- A soft, arched robot weighing 0.28 g with its load runs on a toothed track. This foot must slide forward over the teeth and catch when pushed backward.
- The track has saw teeth 0.1 mm high at 0.8 mm pitch, with a friction of up to 0.35.
- The same piece serves two places on the robot's left half: the outside of the front leg (convex, radius 5.2 mm) and the inside of the rear leg (concave, radius 4.4 mm). Both curves share a cross axis 1.3 mm above the track.
- The silicone leg ends stand about 1.1 mm above the track.
- Room across the robot is from the centre line to the side edge, 4.9 mm out. The right half must stride separately.
- Worst load on one foot: half the weight, 1.4 mN.
- 60 a year, with no hard tooling.

One piece has to fit both a convex and a concave leg, so I keep its bonded face flat and let silicone adhesive fill the difference. Adhesive on plain film could let it slide. Three windows, 0.8 × 0.5 mm at 1.3 mm pitch, fill with adhesive and key the foot in place.

The foot is laser-cut from 0.1 mm PET film and bent once in a jig. The plate is 3.9 mm wide, which keeps it within its own half, and 1 mm high. Below it the film turns 50° round a 0.2 mm inside radius, so the claw trails under the leg and rides over teeth going forward.

The claw is 1.2 mm long and tapers from 0.7 to 0.15 mm. It sits at the outer end, where its push has the longest lever for steering. A 0.6 mm root radius spreads the bending. At the weakest section, 0.8 mm from the tip and 0.5 mm wide, 1.4 mN gives 6 × 0.0014 × 0.8 / (0.5 × 0.1²) = 1.3 MPa, far below what PET bears.

CAD program (build123d, mm):

```python
"""Left foot. The claw trails: it slides forward over the track's teeth and catches in them backward. The origin is the middle of the bonded face's top edge."""

from build123d import *

FILM_T = 0.1
FOOT_W = 3.9
FOOT_H = 1
WINDOWS, WINDOW_PITCH, RAIL = 3, 1.3, 0.3
WINDOW_W, WINDOW_H, WINDOW_R = 0.8, 0.5, 0.1
KNEE_R, CLAW_ANGLE = 0.2, 50
SKIRT, CLAW_L, CLAW_W, CLAW_TIP, CLAW_INSET, CLAW_ROOT_R = 0.1, 1.2, 0.7, 0.15, 0.1, 0.6


def foot_plate():
    """A foot above its knee, with the windows that key it to its adhesive."""
    with BuildSketch() as plate:
        Rectangle(FOOT_W, FOOT_H, align=(Align.CENTER, Align.MAX))
        with Locations((0, -RAIL - WINDOW_H / 2)):
            with GridLocations(WINDOW_PITCH, 0, WINDOWS, 1):
                RectangleRounded(WINDOW_W, WINDOW_H, WINDOW_R, mode=Mode.SUBTRACT)
    return plate.sketch


def claw_outline():
    """A left foot below its knee, laid flat: a narrow skirt with the claw at its outer end."""
    edge, tip = FOOT_W / 2, -SKIRT - CLAW_L
    with BuildSketch() as claw:
        Polygon((-edge, 0), (-edge, -SKIRT), (edge - CLAW_W, -SKIRT), (edge - CLAW_INSET - CLAW_TIP, tip), (edge - CLAW_INSET, tip), (edge, 0), align=None)
        fillet(claw.vertices().sort_by_distance((edge - CLAW_W, -SKIRT, 0))[0], CLAW_ROOT_R)
    return claw.sketch


knee = Axis((0, KNEE_R, -FOOT_H), (1, 0, 0))
slope = Plane(Pos(knee.position) * Rot(CLAW_ANGLE, 0, 0) * Pos(0, -KNEE_R, 0) * Rot(90, 0, 0))
with BuildPart() as foot:
    with BuildSketch(Plane.XZ):
        add(foot_plate())
    extrude(amount=FILM_T)
    with BuildSketch(Plane.XY.offset(-FOOT_H)):
        Rectangle(FOOT_W, FILM_T, align=(Align.CENTER, Align.MAX))
    revolve(axis=knee, revolution_arc=CLAW_ANGLE)
    with BuildSketch(slope):
        add(claw_outline())
    extrude(amount=FILM_T)

result = foot.part
```
